Please design the pressure-setting hand knob of a gas regulator.

It sits permanently on a brass insert threaded M10x1, 9 mm long: 16 mm round for 1.5 mm at each end, hexagonal between, 18 mm across flats. Heights run outward from the insert's foot, which lands on the regulator's 32.6 mm neck at full setting and backs off 9 mm.

A lock nut, 16 mm across flats, fills 9 to 14 mm and needs a socket. The greased screw ends at 15.5 mm and must always stay covered.

A cover closes the outer end: a 42.1 mm disc, face at 19 mm, on four legs at 18 mm radius, standing at 4 mm. Two opposite legs continue as hooks, 8 x 1.3 mm with 0.8 mm outward barbs, catching at 1.5 mm.

Bare hands apply up to 3 N m. Stay between -40 and +44 mm. Indoors, -30 to +74 °C; 1,500 a year.

The knob must pass 3 N m from a bare hand to the insert and keep the screw covered. I injection-mould it in ABS around the brass. The hexagon takes the torque and its shoulders stop the insert pulling out; a 25 mm boss leaves about 2 mm over the corners.

At 55 mm across, 3 N m needs 3,000 / 55 = 55 N on each side, and seven flutes give the fingers a hold. The widest point is the mould's parting line, so the outside narrows both ways and releases.

The skirt reaches 30 mm below the insert's foot. Backed off 9 mm, it still overlaps the neck by 21 mm.

One 2.5 mm web joins boss and rim between two recesses; the upper admits the socket. Two windows in the web leave the hooks 1 mm to flex inward and give the barbs 0.6 mm of catch.

The lobes between flutes reach about 6 mm thick, so sink marks need checking.

The model, in CadQuery:

```python
"""Knob. Heights run outward from the skirt's open end, only BONNET_Z and KNOB_Z from the axis of the regulator's ports; the insert's foot, the brief's datum, lies at 30 mm."""

from math import atan2, cos, radians, tan
import cadquery as cq

PLAY = 0.05
INSERT_AF = 18
INSERT_END_D = 16
INSERT_END_L = 1.5
BONNET_Z = 98
KNOB_TRAVEL = 8
KNOB_Z = 76
KNOB_H = 49
KNOB_D = 55
SKIRT_D = 46
KNOB_WIDEST = 40
KNOB_TOP_D = 45
FLUTES, FLUTE_R, FLUTE_ROOT_R, COVER_D = 7, 30, 23.9, 42.5
SKIRT_BORE, WEB_T, BOSS_D, KNOB_INSERT_L, DRAFT, MOULD_FILLET = 42.5, 2.5, 25, 9, 0.6, 0.6
COVER_GAP = 0.2
LEG_R = 18
LEG_T = 1.3
HOOK_W = 8
BARB = 0.8
KNOB_INSERT_Z = BONNET_Z + KNOB_TRAVEL - KNOB_Z
WEB_Z = KNOB_INSERT_Z + INSERT_END_L
COVER_H = KNOB_H - WEB_Z - WEB_T


def revolved(*points):
    """A round feature about Z, from (diameter, height) points, closed along the axis."""
    section = [(0, points[0][1]), *((d / 2, z) for d, z in points), (0, points[-1][1])]
    return cq.Workplane("XZ").polyline(section).close().revolve(360, (0, 0, 0), (0, 1, 0))


def knob_insert_outside():
    hexagon = (
        cq.Workplane("XY", origin=(0, 0, INSERT_END_L))
        .polygon(6, INSERT_AF / cos(radians(30)))
        .extrude(KNOB_INSERT_L - 2 * INSERT_END_L)
    )
    return cq.Workplane("XY").circle(INSERT_END_D / 2).extrude(KNOB_INSERT_L).union(hexagon)


def drafted(h):
    """What a diameter changes by over the height h."""
    return 2 * h * tan(radians(DRAFT))


def hook_windows():
    r = LEG_R - BARB / 2
    return (
        cq.Workplane("XY", origin=(0, 0, WEB_Z))
        .pushPoints([(0, r), (0, -r)])
        .rect(HOOK_W + 4 * COVER_GAP, LEG_T + BARB + 2 * COVER_GAP)
        .extrude(WEB_T, taper=1)
    )


flute = revolved(
    (2 * FLUTE_R + drafted(KNOB_WIDEST), 0),
    (2 * FLUTE_R, KNOB_WIDEST),
    (2 * FLUTE_R + drafted(KNOB_H - KNOB_WIDEST), KNOB_H),
)
flutes = (
    cq.Workplane("XY")
    .polarArray(FLUTE_ROOT_R + FLUTE_R, 180 / FLUTES, 360, FLUTES)
    .eachpoint(lambda loc: flute.val().moved(loc))
)

# The shoulder arc leaves the widest point along (-0.05, 1)
dx, dz = (KNOB_TOP_D - KNOB_D) / 2, KNOB_H - KNOB_WIDEST
bulge = tan((atan2(dz, dx) - atan2(1, -0.05)) / 2)
shoulder = (KNOB_D / 2 + (dx + bulge * dz) / 2, KNOB_WIDEST + (dz - bulge * dx) / 2)

knob = (
    cq.Workplane("XZ")
    .moveTo(0, KNOB_H)
    .lineTo(0, 0)
    .lineTo(SKIRT_D / 2, 0)
    .lineTo(KNOB_D / 2, KNOB_WIDEST)
    .threePointArc(shoulder, (KNOB_TOP_D / 2, KNOB_H))
    .close()
    .revolve(360, (0, 0, 0), (0, 1, 0))
    .edges("<Z")
    .fillet(1)
    .cut(flutes)
    .cut(revolved((SKIRT_BORE, 0), (SKIRT_BORE - drafted(WEB_Z), WEB_Z)))
    .cut(revolved((COVER_D, KNOB_H), (COVER_D - drafted(COVER_H), KNOB_H - COVER_H)))
    .union(
        revolved(
            (BOSS_D - 0.1, KNOB_INSERT_Z),
            (BOSS_D, WEB_Z),
            (BOSS_D, WEB_Z + WEB_T),
            (BOSS_D - 0.2, KNOB_INSERT_Z + KNOB_INSERT_L),
        )
    )
    .edges("%CIRCLE")
    .filter(lambda e: WEB_Z - PLAY <= e.Center().z <= WEB_Z + WEB_T + PLAY)
    .fillet(MOULD_FILLET)
    .cut(knob_insert_outside().translate((0, 0, KNOB_INSERT_Z)))
    .cut(hook_windows())
)

result = knob
```
